This tub closes the belly of a small vertical take-off drone and carries its cargo. Sizes in mm: x from the centre plane, y aft of the thrust line, depth below the rim.

- The rim meets a body 162 wide from y −39 to 78, narrowing to 92 at y −131 and 112 at y 98.
- Four M3 hand knobs come down at x ±75.5, y −77 and 91.
- Landing legs, 20 wide, leave both sides at y −31.5 and 61.5 and reach 15 deep.
- A 60 × 60 payload tray stands on the floor at x 0, y 0. It carries 0.25 kg, or 66 N at a hard landing.
- Battery leads hang 42 deep between y 8 and 81.
- The ground is 79 below the rim, and comes up to 8 nearer on landing.
- Flown outdoors in dry weather; 20 needed a year.

A thin open tub with sloping walls is what vacuum forming does well, and its mould is cheap enough for 20 a year. I use 3 mm ABS drawn into a hollow mould, so the painted outside takes the mould's true shape and meets the body cleanly. The tub has 1.9 times the area of its mouth, so the sheet thins to 1.6 mm on average: about 1.5 mm or a little more in the walls and 1.3 in the floor. The rim hardly stretches: it comes out at nearly 3 mm, and its thickness grows upward from the mould. So I draw it 3 mm thick, which puts the mould's ledge for it 3 mm below the joint with the body; with the ledge at the walls' 1.5 mm, the tub would hang up to 1.5 mm nearer the ground. M3 × 10 screws in the knobs would reach 5 mm below that joint, which leaves only 2 mm in the nuts bonded under the ears; so I ask the knobs' designer for M3 × 12, which fill the nuts' 4 mm.

The tub is 67 mm deep. That clears the battery leads and leaves 12 mm to the ground, 4 more than the landing takes, to allow for the floor's own sag. The sides lean in by 15 mm over that depth, about 13°, and the back by 9°, so the tub releases.

The flat floor, about 126 mm wide at its broad part, takes the tray under the thrust line. Notches 21.5 mm wide and 17 deep clear the legs. Ears at the rim's corners take the knobs' screws through 3.4 mm holes.

The part in FreeCAD (millimetres):

```python
"""Payload bay. Here z is the height above the ground, so the rim lies at z 79."""

import FreeCAD as App
import Part
from FreeCAD import Vector

SIDES = (-1, 1)  # left, right
M3_CLEAR = 3.4
SEAM_Z = 79
KEEL_Z = 12
SIDE_X = 81
KEEL_X = 66
NOSE_X = 46
NOSE_Y = -131
CHEEK_Y = -39
HAUNCH_Y = 78
KEEL_FRONT_Y, KEEL_REAR_Y = -50, 87
TAIL_X, TAIL_Y = 56, 98
BAY_WALL = 1.5
BAY_FLOOR = 1.3
RIM_T = 3  # the sheet hardly stretches here
EDGE_R = 3.5
CHEEK_TIP = 4
EAR_Y = -83
EAR_R = 7
KNOBS = [(s * 75.5, y) for y in (-77, 91) for s in SIDES]
NOTCH_W, NOTCH_Z = 21.5, 62  # where the struts leave the bay
STRUT_Y = (-30.5, 60.5)


def both_sides(half):
    return half + [(-x, y) for x, y in reversed(half)]


def hull(walls, inset):
    """A block from the keel to 8 beyond the seam, cut by flat walls of three corners each."""
    size = 4 * SIDE_X
    bottom = KEEL_Z + inset
    body = Part.makeBox(size, size, SEAM_Z + 8 - bottom, Vector(-size / 2, -size / 2, bottom))
    inside = Vector(0, 0, SEAM_Z)
    reach = 10 * SIDE_X
    for corners in walls:
        a, b, c = (Vector(*corner) for corner in corners)
        normal = (b - a).cross(c - a)
        normal.normalize()
        if normal.dot(a - inside) < 0:
            normal = normal * -1
        outside = Part.makeBox(reach, reach, reach, Vector(-reach / 2, -reach / 2, 0))
        place = App.Placement(a - normal * inset, App.Rotation(Vector(0, 0, 1), normal))
        body = body.cut(outside.transformed(place.toMatrix()))
    return body


def flanks(x, front, rear, z):
    return [((SIDE_X, CHEEK_Y, SEAM_Z), (SIDE_X, HAUNCH_Y, SEAM_Z), (x, front, z)),
            ((SIDE_X, CHEEK_Y, SEAM_Z), (NOSE_X, NOSE_Y, SEAM_Z), (x, front + CHEEK_TIP, z)),
            ((SIDE_X, HAUNCH_Y, SEAM_Z), (TAIL_X, TAIL_Y, SEAM_Z), (x, rear - 5, z))]


def tub(inset):
    walls = [((-NOSE_X, NOSE_Y, SEAM_Z), (NOSE_X, NOSE_Y, SEAM_Z), (0, KEEL_FRONT_Y, KEEL_Z)),
             ((-TAIL_X, TAIL_Y, SEAM_Z), (TAIL_X, TAIL_Y, SEAM_Z), (0, KEEL_REAR_Y, KEEL_Z))]
    for corners in flanks(KEEL_X, KEEL_FRONT_Y, KEEL_REAR_Y, KEEL_Z):
        for s in SIDES:
            walls.append([(s * x, y, z) for x, y, z in corners])
    body = hull(walls, inset)
    body = body.makeFillet(EDGE_R - inset, [e for e in body.Edges if e.CenterOfMass.z < SEAM_Z])
    size = 4 * SIDE_X
    return body.cut(Part.makeBox(size, size, SEAM_Z, Vector(-size / 2, -size / 2, SEAM_Z)))


def rim():
    """The outline of the seam, with an ear at each corner, as a sheet below the seam."""
    outline = both_sides([(NOSE_X + 1, NOSE_Y - 0.2), (SIDE_X + 0.2, EAR_Y), (SIDE_X + 0.2, TAIL_Y + 0.2)])
    points = [Vector(x, y, SEAM_Z) for x, y in outline]
    sheet = Part.Face(Part.makePolygon(points + points[:1])).extrude(Vector(0, 0, -RIM_T))
    return sheet.makeFillet(EAR_R, [e for e in sheet.Edges if e.BoundBox.ZLength > RIM_T / 2])


def notch_places():
    return [y + s for y, s in zip(STRUT_Y, SIDES)]  # the struts lean apart


bay = tub(0).fuse(rim()).removeSplitter()
inner = tub(BAY_WALL)
bay = bay.cut(inner)
floor = min(inner.Faces, key=lambda f: f.CenterOfMass.z)
bay = bay.cut(floor.extrude(Vector(0, 0, BAY_FLOOR - BAY_WALL)))  # the sheet thins most at the floor
bay = bay.removeSplitter()

top = max(bay.Faces, key=lambda f: f.CenterOfMass.z)
opening = [w for w in top.Wires if not w.isSame(top.OuterWire)][0]
bay = bay.makeFillet(0.8, opening.Edges)

for y in notch_places():
    bay = bay.cut(Part.makeBox(4 * SIDE_X, NOTCH_W, SEAM_Z, Vector(-2 * SIDE_X, y - NOTCH_W / 2, NOTCH_Z)))
for x, y in KNOBS:
    bay = bay.cut(Part.makeCylinder(M3_CLEAR / 2, RIM_T, Vector(x, y, SEAM_Z - RIM_T)))

result = bay.removeSplitter()
Part.show(result)
```
